- Job: keep lint and dust out of the joint between a motor's rear shield and its encoder cover.
- Both faces are 60 mm squares with about 10 x 10 notched out of each corner. Datum: the motor's axis.
- A round spigot, 53 across, passes through the middle.
- Four M3 cover screws pass at (±16.8, ±26.2).
- The shield's face has four screw recesses, 5.7 across, at (±26.3, ±16.2), and a 2.1 hole at (27.8, 11.8). These need closing off too.
- A metal stop sets the gap between the faces at 0.8 mm.
- Frame temperature up to about 97 °C; no pressure.
- 20,000 a year.

The stop fixes the gap, so thickness alone sets the squeeze. A 1 mm sheet in 0.8 mm is pressed by a fifth, whatever the screw torque.

I cover the whole face instead of laying a cord. Between the spigot and the nearest screw recess there is only about 1.5 mm of land, too little for a groove with walls. A flat sheet seals on that land and also lies over the recesses and the small hole, so it has openings only for the spigot and the four cover screws.

The outline stays 0.1 inside the frame, and the middle hole is 53.2 to drop over the spigot. NBR sheet cut on a steel-rule die is cheap. At 97 °C it is near its long-term limit, so it should be replaced when the cover comes off.

The part in build123d (millimetres):

```python
"""Cover gasket. At its free thickness; the cover's register stops the squeeze at a fifth."""

import math
from build123d import *

FRAME = 60
LAND, NOTCH_R, LOBE_R = 40, 4.5, 2.5  # the flat of each side, and the corner notches that clear the mounting screws
LEAD = 0.4
CLEARANCE = {2: 2.4, 3: 3.4, 5: 5.5}
SCREW = 3
COVER_SPIGOT_D = 53
COVER_SCREW_X = 16.8
COVER_SCREW_Y = 26.2
GASKET_T, GASKET_INSET = 1, 0.1


def four(x, y):
    """A point and its mirror images in both axes."""
    return [(x, y), (-x, y), (-x, -y), (x, -y)]


COVER_HOLES = four(COVER_SCREW_X, COVER_SCREW_Y)


def discs(points, d, plane=Plane.XY):
    with BuildSketch(plane) as sketch:
        with Locations(*points):
            Circle(d / 2)
    return sketch.sketch


def level(z):
    return Plane.XY.offset(z)


def frame_outline(z=0, inset=0):
    """The square with notched corners that flange, housing, shield, gasket and cover share."""
    with BuildSketch(level(z)) as sketch:
        Rectangle(FRAME - 2 * inset, LAND - 2 * inset)
        Rectangle(LAND - 2 * inset, FRAME - 2 * inset)
        fillet(sketch.vertices().group_by(lambda v: math.hypot(v.X, v.Y))[-1], LOBE_R - inset)
        fillet([v for v in sketch.vertices() if abs(abs(v.X) - abs(v.Y)) < LEAD], NOTCH_R + inset)
    return sketch.sketch


with BuildPart() as gasket:
    extrude(frame_outline(inset=GASKET_INSET), amount=GASKET_T)
    extrude(discs([(0, 0)], COVER_SPIGOT_D + 2 * GASKET_INSET), amount=GASKET_T, mode=Mode.SUBTRACT)
    extrude(discs(COVER_HOLES, CLEARANCE[SCREW]), amount=GASKET_T, mode=Mode.SUBTRACT)

result = gasket.part
```
